Two-sided lever on a servo that swings three legs of a walking robot; 40 a year. Datum: the servo's axis, heights from the underside of its ears.
- Spline: 25 teeth, 5.9 mm over the tips, top at 15.4 mm. The servo's collar ends at 11.6 mm. An M3 screw holds the lever from above.
- The lever's top face is at 16.6 mm.
- At x = −15.5 mm: an M2 screw with one rod ball.
- At x = +15.5 mm: an M2.5 screw with two rod balls, 4.3 and 9.3 mm above the top face.
- The servo stalls at 600 N mm and turns ±45°.
- Both ball holes must line up with the spline's teeth in the same way on every piece.

A spline and exact hole positions in small numbers suit turned acetal: it broaches cleanly and needs no mould. The blank is turned, broached into a relief groove, drilled in a jig that holds it by the spline, and only then routed to its outline.

The two stacked balls twist the arm. At stall in mid travel they take 600/15.5 = 39 N, on average 8.3 mm above the middle of the arm's thickness, so 320 N mm. Near the tip the arm is 6.6 mm wide and 3 mm thick, which gives about 22 MPa; at 2 mm thick it would nearly double.

The plan tapers from the 9 mm hub to 6 mm tips, which leave 1.7 mm around the larger hole. Holes are 0.1 mm over their screws, to keep play out of the legs. The hub starts at 12 mm, 0.4 mm clear of the collar.

CAD program (CadQuery, mm):

```python
"""Servo arm."""

import math
import cadquery as cq

M3_CLEAR = 3.2
SERVO_UP = 10
COLLAR_H = 1.6
SPLINE_D, SPLINE_ROOT, SPLINE_TEETH, SPLINE_TOP = 5.9, 5.4, 25, 15.4
HORN_TOP, HORN_FOOT, HORN_HUB = 16.6, SERVO_UP + COLLAR_H + 0.4, 9
SPLINE_PLAY, SPLINE_MOUTH = 0.01, 6  # a side; across the chamfer at its mouth
RELIEF_D, RELIEF_W = 6.2, 0.6  # the broach runs out into it
HORN_PLAY = 0.1  # of a screw in its hole
HORN_R, HORN_TIP, ARM_T = 15.5, 6, 3
ROD_D = 2.5
HORN_LINK = dict(ball=5, bore=2, over=5, eye=7, wide=3, shank=5, thread=ROD_D, length=17, solid=5)
STACK_LINK = dict(HORN_LINK, bore=2.5)  # two of them share one screw, which must bear the servo's stall
ARM_BALLS = [(-HORN_R, 0, HORN_LINK["bore"]), (HORN_R, 0, STACK_LINK["bore"])]  # x, y, screw


def spline(play=0):
    """The corners of the 25-tooth servo spline."""
    corners = []
    for k in range(2 * SPLINE_TEETH):
        r = (SPLINE_ROOT if k % 2 else SPLINE_D) / 2 + play
        a = math.pi * k / SPLINE_TEETH
        corners.append((r * math.cos(a), r * math.sin(a)))
    return corners


def horn(plan, holes, thick):
    hub = (
        cq.Workplane("XY", origin=(0, 0, HORN_FOOT))
        .circle(HORN_HUB / 2)
        .extrude(HORN_TOP - thick - HORN_FOOT)
    )
    socket = (
        cq.Workplane("XY", origin=(0, 0, SPLINE_TOP))
        .polyline(spline(SPLINE_PLAY))
        .close()
        .extrude(HORN_FOOT - SPLINE_TOP)
    )
    relief = cq.Workplane("XY", origin=(0, 0, SPLINE_TOP)).circle(RELIEF_D / 2).extrude(-RELIEF_W)
    part = (
        plan.extrude(-thick)
        .union(hub)
        .cut(socket)
        .cut(relief)
        .faces("<Z")
        .workplane(origin=(0, 0, HORN_FOOT))
        .cskHole(M3_CLEAR, SPLINE_MOUTH, 90)
    )
    for x, y, screw in holes:
        part = part.cut(
            cq.Workplane("XY", origin=(x, y, HORN_TOP)).circle((screw + HORN_PLAY) / 2).extrude(-thick)
        )
    return part


taper = math.asin((HORN_HUB - HORN_TIP) / 2 / HORN_R)
root, tip = [(x + d / 2 * math.sin(taper), d / 2 * math.cos(taper)) for x, d in ((0, HORN_HUB), (HORN_R, HORN_TIP))]
plan = (
    cq.Workplane("XY", origin=(0, 0, HORN_TOP))
    .moveTo(*root)
    .lineTo(*tip)
    .threePointArc((HORN_R + HORN_TIP / 2, 0), (tip[0], -tip[1]))
    .lineTo(root[0], -root[1])
    .threePointArc((0, -HORN_HUB / 2), (-root[0], -root[1]))
    .lineTo(-tip[0], -tip[1])
    .threePointArc((-HORN_R - HORN_TIP / 2, 0), (-tip[0], tip[1]))
    .lineTo(-root[0], root[1])
    .threePointArc((0, HORN_HUB / 2), root)
    .close()
)

result = horn(plan, ARM_BALLS, ARM_T)
```
